- The removable upper half of a hoop that holds a gas cylinder on top of a drone. It comes off at every cylinder change.
- Datum: the axis of a 164 mm cylinder. Actual cylinders measure 162 to 166 mm.
- A rubber liner, 5 mm thick and 12 mm wide, is glued inside and should be squeezed by about 15%.
- The lower half's lugs end 1.5 mm below the axis, with M5 threads 97 mm to each side.
- Screws: M5 x 25, drawn to about 0.7 kN each.
- Two hoops share 4.3 kg.
- 80 a year, outdoors.

A hoop that closed metal to metal would fit only one diameter. I end this half 1.5 mm above the axis, so the lugs stand 3 mm apart on a 164 mm cylinder. For the same squeeze at the crown that gap is 1 mm at 162 and 5 mm at 166, so the screws always press on rubber.

The inner radius is 86.25 mm: 82 for the cylinder plus a liner squeezed to 4.25. The ring is 4 mm thick and 20 mm wide. Each screw pulls 8.75 mm outside the ring's middle, which makes 6.1 N m at the lug's root, about 124 MPa with the direct pull. 6061-T6 yields near 276.

Bent strip would need separate lugs, and 80 a year doesn't justify a bending tool, so I mill ring and lugs in one piece from 20 mm plate. A 3.2 mm fillet joins them. There is a 2.5 mm hole at the crown.

CAD program (FreeCAD, mm):

```python
"""Band. Lying flat: x across the cylinder, y up."""

import FreeCAD as App
import Part
from FreeCAD import Vector

CLEAR_M5 = 5.5
CORNER_R = 3.2  # inside corners left by a 6 mm cutter
TANK_D = 164
BAND_W = 20
BAND_T = 4
LINER_T = 5
LINER_SQUEEZE = 0.75
BAND_SCREW_Y = 97
BAND_LUG_Y = 104
BAND_LUG_H = 9
BAND_GAP = 3
BAND_HOLE = 2.5
BAND_R = TANK_D / 2 + LINER_T - LINER_SQUEEZE

base = Vector(0, 0, -BAND_W / 2)
band = Part.makeCylinder(BAND_R + BAND_T, BAND_W, base)
lugs = Part.makeBox(2 * BAND_LUG_Y, 2 * BAND_LUG_H, BAND_W,
                    Vector(-BAND_LUG_Y, -BAND_LUG_H, -BAND_W / 2))
band = band.fuse(lugs).removeSplitter()

corners = [e for e in band.Edges
           if abs(e.CenterOfMass.z) < 0.01
           and abs(abs(e.CenterOfMass.y) - BAND_LUG_H) < 0.01
           and abs(e.CenterOfMass.x) < BAND_SCREW_Y]
band = band.makeFillet(CORNER_R, corners)

band = band.cut(Part.makeCylinder(BAND_R, BAND_W, base))
band = band.common(Part.makeBox(3 * TANK_D, TANK_D, BAND_W,
                                Vector(-1.5 * TANK_D, BAND_GAP / 2, -BAND_W / 2)))

holes = [Part.makeCylinder(CLEAR_M5 / 2, TANK_D, Vector(x, 0, 0), Vector(0, 1, 0))
         for x in (-BAND_SCREW_Y, BAND_SCREW_Y)]
holes.append(Part.makeCylinder(BAND_HOLE / 2, TANK_D, Vector(0, 0, 0), Vector(0, 1, 0)))
band = band.cut(holes)

result = band
Part.show(result)
```
